Where a robot's leads enter its upper arm they must be held fast, or each swing of the joint will drag them through. Design the clamp piece.

Datum: the outer face of a flat plastic web, on the joint's axis, in mm; angles from the bottom. The leads cross this face as a band of two layers, mostly 4 mm each, within ±25°. They lie against the inside of a round wall of radius 50. Seen from outside, two of 5 mm lie side by side in a single layer on the right, from 11° to 23°, and one of 3 mm ends the inner layer on the left. The web has two M3 threads at radius 36.5, at ±38°. In the middle a motor's encoder, 56 across, stands through the web, and must stay clear.

The bundle's thickness varies a little, so the grip must be adjustable, and the clamp must not cut the leads. Indoors, slight grease. We need 600 a year.

The clamp is a flat arc that is pushed outward against the band and then screwed down. It needs no third dimension, so I laser cut it from 5 mm acetal sheet and tumble it to round the edges that touch the leads.

Its outer radius is 42.6 mm. That leaves 7.4 mm to the wall. Two layers of 4 mm leads, each lying in the other's gaps, need about 7.5 mm, so they are just gripped with the shoe in its middle place. The screw slots are 3.6 mm wide and 5.6 mm long, upright, which lets the shoe move 1.3 mm either way on its M3 screws to suit a thinner or thicker bundle.

The two 5 mm leads lie in one layer, and an edge of 42.6 mm would be 2.4 mm short of them. So the outer edge is raised to a radius of 45.1 mm from 11° to 25° on their side, with the corners rounded by 1 mm; that leaves them 4.9 mm. The shoe must be fitted with this raised edge on the right: turned over, it would crush the two layers on the left into 4.9 mm. The 3 mm lead is 0.4 mm short of the shoe, so I have it tied to the 4 mm lead beside it, which is gripped.

The inner radius of 30.5 mm keeps 1.2 mm from the encoder even when the shoe is 1.3 mm up. It spans ±52°, so there is sound material beyond both screws, and the corners at its ends have a 3 mm radius.

CAD program (FreeCAD, mm):

```python
"""J2 cable shoe."""

import math
import FreeCAD as App
import Part
from FreeCAD import Vector

MOTOR_80_ENCODER_D = 56


def circle_of(at, d, count, start=0):
    """Points on a bolt circle."""
    return [at + Vector(d / 2 * math.cos(a), d / 2 * math.sin(a), 0) for a in (math.radians(start + 360 * k / count) for k in range(count))]


GUIDE_HOLE_R = MOTOR_80_ENCODER_D / 2 + 1.5
SHOE_R, SHOE_THICK, SHOE_ANGLE, SHOE_SLOT, SHOE_TRAVEL = 42.6, 5, 52, 3.6, 2
STEP_R, STEP_ANGLES, STEP_BLEND = 45.1, (11, 25), 1  # the edge is raised to the two 5 mm leads, which lie in one layer; degrees from the bottom to the right
SHOE_SCREWS = [circle_of(Vector(0, 0, 0), 73, 1, angle)[0] for angle in (232, 308)]


def polar(r, angle):
    """A point at radius r, in degrees from the bottom to the right."""
    a = math.radians(angle)
    return Vector(r * math.sin(a), -r * math.cos(a), 0)


def arc(r, start, end):
    """An arc about the origin."""
    return Part.Arc(polar(r, start), polar(r, (start + end) / 2), polar(r, end)).toShape()


def radial(angle, r1, r2):
    """A straight edge that points at the origin."""
    return Part.LineSegment(polar(r1, angle), polar(r2, angle)).toShape()


def upright_edges(shape):
    """The edges along Z, from the lowest Y to the highest."""
    return sorted((e for e in shape.Edges if e.BoundBox.ZLength > SHOE_THICK / 2), key=lambda e: e.CenterOfMass.y)


def slot(at):
    """A screw slot, long along Y."""
    r, half = SHOE_SLOT / 2, SHOE_TRAVEL / 2
    a, b = at + Vector(r, half, 0), at + Vector(-r, half, 0)
    c, d = at + Vector(-r, -half, 0), at + Vector(r, -half, 0)
    wire = Part.Wire([
        Part.Arc(a, at + Vector(0, half + r, 0), b).toShape(),
        Part.LineSegment(b, c).toShape(),
        Part.Arc(c, at + Vector(0, -half - r, 0), d).toShape(),
        Part.LineSegment(d, a).toShape(),
    ])
    return Part.Face(wire).extrude(Vector(0, 0, SHOE_THICK))


inner_r = GUIDE_HOLE_R + SHOE_TRAVEL / 2
step_start, step_end = STEP_ANGLES
outline = Part.Wire([
    arc(SHOE_R, -SHOE_ANGLE, step_start),
    radial(step_start, SHOE_R, STEP_R),
    arc(STEP_R, step_start, step_end),
    radial(step_end, STEP_R, SHOE_R),
    arc(SHOE_R, step_end, SHOE_ANGLE),
    radial(SHOE_ANGLE, SHOE_R, inner_r),
    arc(inner_r, SHOE_ANGLE, -SHOE_ANGLE),
    radial(-SHOE_ANGLE, inner_r, SHOE_R),
])
shoe = Part.Face(outline).extrude(Vector(0, 0, SHOE_THICK))
shoe = shoe.makeFillet(STEP_BLEND, upright_edges(shoe)[:4])  # the corners of the raised edge lie lowest
shoe = shoe.makeFillet(3, upright_edges(shoe)[-4:])  # and those of the shoe's ends highest
for p in SHOE_SCREWS:
    shoe = shoe.cut(slot(p))

result = shoe
Part.show(result)
```
